The lid lock of a centrifuge has a swinging hook, and this is the pin it turns on. The axis is horizontal. Datum: the front face of the lock's frame, a 2 mm steel sheet with a 6.2 mm hole for this part.

The hook is 2.5 mm thick with a 6.1 mm bore, and its middle runs 16.8 mm in front of the datum. It swings up to 6 degrees each time the lid is opened or shut. It must turn freely and hardly shift along the pin, since it has to enter a narrow eye.

When someone pulls at the locked lid, 55 N acts upward on the hook, straight over the pin. Behind the frame's rear face 15 mm is free. The lock is assembled by hand on the bench, where both sides of its frame can be reached, and the joint is greased. The place is dry, inside the case. Yearly need: 2,000.

Turned from 13 mm hexagon bar in 303 stainless steel, the pin gets spanner flats without milling. The hexagon is 15.45 mm long and does three jobs: it stands squarely on the frame, sets the hook's distance, and is held by a spanner while the nut is tightened.

In front of it a journal of 5.95 mm gives the hook 0.15 mm of play in its bore. A groove for a retaining clip starts 2.7 mm beyond the shoulder, so the 2.5 mm hook has 0.2 mm of end play, and up to 0.3 mm as the 0.7 mm clip shifts in its 0.8 mm groove.

Behind, an M6 stud 11 mm long passes the 2 mm frame and the lock nut, with at least 1 mm over. A relief of 4.6 mm at its root lets the hexagon seat flat. That is the weakest section. Even if it took all the bending, without help from the clamped shoulder, it would see 55 x 18.4 / 9.6 = 105 MPa, which 303 bears.

The model, in CadQuery:

```python
"""Hook pivot, drawn upright: z = 0 is the front face of the lock's frame, and z points forward, to the hook."""

import math

import cadquery as cq

CLIP_SLOT = 0.8
PIN_END = 2.4
HOOK = 2.5
SOLENOID_AXIS = 16.8
PIVOT_D, PIVOT_FLATS, PIVOT_THREAD, PIVOT_STUD, PIVOT_RELIEF = 5.95, 13, 6, 11, (4.6, 1.6)
PIVOT_SEAT = SOLENOID_AXIS - HOOK / 2 - 0.1
PIVOT_CLIP = PIVOT_SEAT + HOOK + 0.2


def sleeve(bore, outside, length, z=0):
    return cq.Workplane("XY", origin=(0, 0, z)).circle(outside / 2).circle(bore / 2).extrude(length)


stud = (
    cq.Workplane("XY")
    .circle(PIVOT_THREAD / 2)
    .extrude(-PIVOT_STUD)
    .faces("<Z")
    .edges()
    .chamfer(0.5)
    .cut(sleeve(PIVOT_RELIEF[0], PIVOT_THREAD, PIVOT_RELIEF[1], -PIVOT_RELIEF[1]))
)

# a spanner holds it while its nut is tightened
spanner_hex = cq.Workplane("XY").polygon(6, PIVOT_FLATS / math.cos(math.pi / 6)).extrude(PIVOT_SEAT)

pin = (
    cq.Workplane("XY")
    .circle(PIVOT_D / 2)
    .extrude(PIVOT_CLIP + PIN_END)
    .faces(">Z")
    .edges()
    .chamfer(0.4)
    .cut(sleeve(round(PIVOT_D) - 1, PIVOT_D, CLIP_SLOT, PIVOT_CLIP))  # DIN 6799 groove
)

result = spanner_hex.union(stud).union(pin)
```
